A slim milling head reaches inside a ring to cut its teeth. One of its shafts carries a gear on each side of the cutter and takes the torque across. Datum: the cutter's middle plane.

- Wheel: 60 teeth, module 6, teeth from -175 to -85.
- Pinion: 19 teeth, module 8, root circle 132, teeth from 88 to 178.
- Their hubs and a loose spacer fill the length from -195.75 to 195.75.
- Torque from wheel to pinion: 4,800 N m at the cutter x 19/25 = 3,650 N m, with a shock at each cutter tooth.
- Bearings: two taper roller bearings 30216, bore 80, between ±195.75 and ±224.
- Assembly: the gears are put into the one-piece case first, and the shaft is then pushed through them from one side.
- Up to 197 rpm, in oil spray. Six a year.

How the gears grip decides this shaft. A 22 mm key in an 80 shaft would take 3,650 / 0.04 = 91 kN on a flank 5 high and 120 long, about 150 MPa, with shocks. I use 43 involute splines of module 2 instead. Their flanks are 3 high: 85 kN / (43 x 3 x 120) = 5.5 MPa.

The splines run through the whole middle, 391.5 long and 90 across, so the shaft slides through both gears from one side. The ends are 80 for the bearings, just under the splines' root of 81, so the hob runs out without a groove. The bearings' inner rings seat on the splines' ends and enclose the hubs and spacer, without nuts or rings.

At the root, 16 x 3.65e6 / (π x 81³) = 35 MPa of shear, with bending on top. For that I take 42CrMo4, turned, hardened and tempered to 32 HRC, with ground journals.

The part in CadQuery (millimetres):

```python
"""Third shaft."""

import math
import cadquery as cq


def row(first, last, count):
    return [first + (last - first) * k / (count - 1) for k in range(count)]


SIDES = (-1, 1)
SPLINE_MODULE, SPLINE_PLAY = 2, 0.04  # involute splines, centred on the flanks
LEAD_IN, SHOULDER_R = 1, 1  # on turned edges; in the corners of hardened pieces
TIGHT = 0.02
TAPER = {30216: (80, 140, 28.25, 26, 22, 1.6)}
PRESSURE_ANGLE = math.radians(20)
HOB_TIP = 0.2
NOSE_Y = 250
SHAFT_D = 80
CAP_DEEP = 26
LOWER_SEAT = NOSE_Y - CAP_DEEP - TAPER[30216][2]  # the inner rings bear here
THIRD_SPLINES = 43


def spline_d(splines):
    """The shaft's outside."""
    return SPLINE_MODULE * (splines + 2)


def flank_angle(r, pitch, teeth, backlash):
    """Half the angle that an involute tooth takes up at that radius."""
    roll = math.acos(min(pitch * math.cos(PRESSURE_ANGLE) / r, 1))
    return math.pi / teeth / 2 - backlash / pitch / 2 + math.tan(PRESSURE_ANGLE) - PRESSURE_ANGLE - math.tan(roll) + roll


def gear_section(plane, module, teeth, backlash, addendum=1, dedendum=1.25):
    """Involute teeth with the root that a hob's rounded tip leaves, the first on +x. Root and flank are an arc each."""
    pitch, step, angle, nose = module * teeth / 2, 2 * math.pi / teeth, PRESSURE_ANGLE, HOB_TIP * module
    tip, deep = pitch + addendum * module, dedendum * module - nose
    corner = step * pitch / 4 + backlash / 2 - deep * math.tan(angle) - nose / math.cos(angle)

    def on_root(slope):
        rolled = deep / math.tan(slope)
        along, out = rolled + nose * math.cos(slope), pitch - deep - nose * math.sin(slope)
        return math.hypot(along, out), step / 2 - math.atan2(along, out) + (rolled - corner) / pitch

    def point(r, turn):
        return r * math.cos(turn), r * math.sin(turn)

    side = [on_root(angle + (math.pi / 2 - angle) * share ** 2) for share in row(1, 0, 7)[:-1]]
    side += [(r, flank_angle(r, pitch, teeth, backlash)) for r in row(side[-1][0], tip, 9)[1:]]
    root, foot = side[0]
    section = plane.moveTo(*point(root, -foot))
    for here in row(0, 2 * math.pi - step, teeth):
        rising, falling = ([point(r, here + way * half) for r, half in side] for way in SIDES)
        section = (
            section
            .threePointArc(rising[3], rising[5])
            .threePointArc(rising[9], rising[13])
            .threePointArc(point(tip, here), falling[13])
            .threePointArc(falling[9], falling[5])
            .threePointArc(falling[3], falling[0])
            .threePointArc(point(root, here + step / 2), point(root, here + step - foot))
        )
    return section.close()


end = NOSE_Y - CAP_DEEP
journals = (
    cq.Workplane("XY")
    .cylinder(2 * end, (SHAFT_D + TIGHT) / 2)
    .edges("%CIRCLE")
    .chamfer(LEAD_IN)
)
shaft = (
    cq.Workplane("XY")
    .cylinder(2 * LOWER_SEAT, spline_d(THIRD_SPLINES) / 2)
    .edges("%CIRCLE")
    .chamfer(LEAD_IN)
    .union(journals)
)

# the corners at its shoulders
shaft = (
    shaft.edges("%CIRCLE")
    .filter(lambda e: abs(abs(e.Center().z) - LOWER_SEAT) < 0.01 and e.radius() < SHAFT_D / 2 + 1)
    .fillet(SHOULDER_R)
)

splines = gear_section(
    cq.Workplane("XY", origin=(0, 0, -end - 2)), SPLINE_MODULE, THIRD_SPLINES, SPLINE_PLAY, 1.2
).extrude(2 * (end + 2))

result = shaft.intersect(splines)
```
